The inspection head at a snake arm's tip slides off its mount from the front, which leaves the mount's back bare. Design the piece that stays on the mount and closes the head's back, so that nothing snags when the arm is drawn out of a wing.

The tilt axis is the origin, with z toward the lens and y along the axis. The mount's rear face is at z = -10, 34 mm wide in x and 49 in y. The head is a wheel about the axis, 101 mm across and 49 wide, its edges rounded by 17 mm. It has a slot 34.7 mm wide in x, open to the back. Two M4 socket screws enter the mount from behind, at x 11.5, y -10 and at x -11.5, y 10, with 7 mm heads; they release the head and must stay in reach.

The head tilts 100° each way between plates 50 mm apart, 60 mm ahead of a collar. Five a year.

The cap fills the slot's rear end and carries on the head's round shape, so the two read as one smooth wheel when the arm is pulled back. It is 34 mm wide, which leaves 0.35 mm on each side for the head to slide past, and it follows the wheel's rounded edges. At 50.7 mm radius it passes the collar with 9 mm to spare, and the side plates with 0.5 mm each.

That double curve is easy to print and awkward to mill, so I print it in PA12. It is solid: about 34 x 49 x 40 mm weighs some 60 g, and hollowing it would save little. Its flat face lies on the mount's back and gives a broad area for a bond, so it needs no screws of its own.

Two 8 mm holes run right through. They clear the 7 mm screw heads and guide the key to them.

The model, in build123d:

```python
"""Head cap. It stays on the mount, and closes the back of the tool."""

import math
from build123d import *

X, Y, Z = Vector(1, 0, 0), Vector(0, 1, 0), Vector(0, 0, 1)
BELOW = (Align.CENTER, Align.CENTER, Align.MAX)


def at(x, y, z, way=Z):
    """A place whose z axis points along way."""
    return Plane((x, y, z), x_dir=Y if abs(way.X) > 0.9 else X - way * way.X, z_dir=way).location


def outline(points, plane=Plane.XY):
    """A face from its corners; a third number is the radius of the arc that leads to that corner, plus for clockwise."""
    edges = []
    for a, b in zip(points, [*points[1:], points[0]]):
        p, q = Vector(*a[:2]), Vector(*b[:2])
        if len(b) == 2:
            edges.append(Edge.make_line(p, q))
        else:
            rise = abs(b[2]) - math.sqrt(max(b[2] ** 2 - (q - p).length ** 2 / 4, 0))
            edges.append(Edge.make_three_point_arc(p, (p + q) / 2 + Z.cross(q - p).normalized() * math.copysign(rise, b[2]), q))
    face = Face(Wire(edges))
    return plane * (face if face.normal_at().Z > 0 else -face)


def turn(points, place=Location(), mode=Mode.ADD):
    """Revolves a half section of (radius, z) about the place's z axis."""
    revolve(place * outline(points, Plane.XZ), Axis(place), mode=mode)


def drill(places, d, depth):
    with Locations(*places):
        Cylinder(d / 2, depth, align=BELOW, mode=Mode.SUBTRACT)


def block(x0, x1, y0, y1, z0, z1, mode=Mode.ADD, place=Location()):
    with Locations(place * Pos((x0 + x1) / 2, (y0 + y1) / 2, (z0 + z1) / 2)):
        Box(abs(x1 - x0), abs(y1 - y0), abs(z1 - z0), mode=mode)


HEAD_SIZE = (51, 24.5)
HEAD_EDGE = 17
MOUNT_HALF, MOUNT_FACE, MOUNT_HOLE = 17, 10, (11.5, 10)
MOUNT_DOWELS, MOUNT_SCREWS = ([Pos(s * MOUNT_HOLE[0], s * way * MOUNT_HOLE[1], MOUNT_FACE) for s in (-1, 1)] for way in (1, -1))


def head_wheel():
    r, half = HEAD_SIZE
    turn([(0, -half), (r - HEAD_EDGE, -half), (r - 2, HEAD_EDGE - 3 - half, -HEAD_EDGE), (r - 2, half + 3 - HEAD_EDGE, -34), (r - HEAD_EDGE, half, -HEAD_EDGE), (0, half)], at(0, 0, 0, Y) * Rot(0, 0, 90))


r = HEAD_SIZE[0]
with BuildPart() as cap:
    head_wheel()
    block(-MOUNT_HALF, MOUNT_HALF, -r, r, -2 * r, -MOUNT_FACE, Mode.INTERSECT)
    drill(MOUNT_SCREWS, 8, 2 * r)

result = cap.part
```
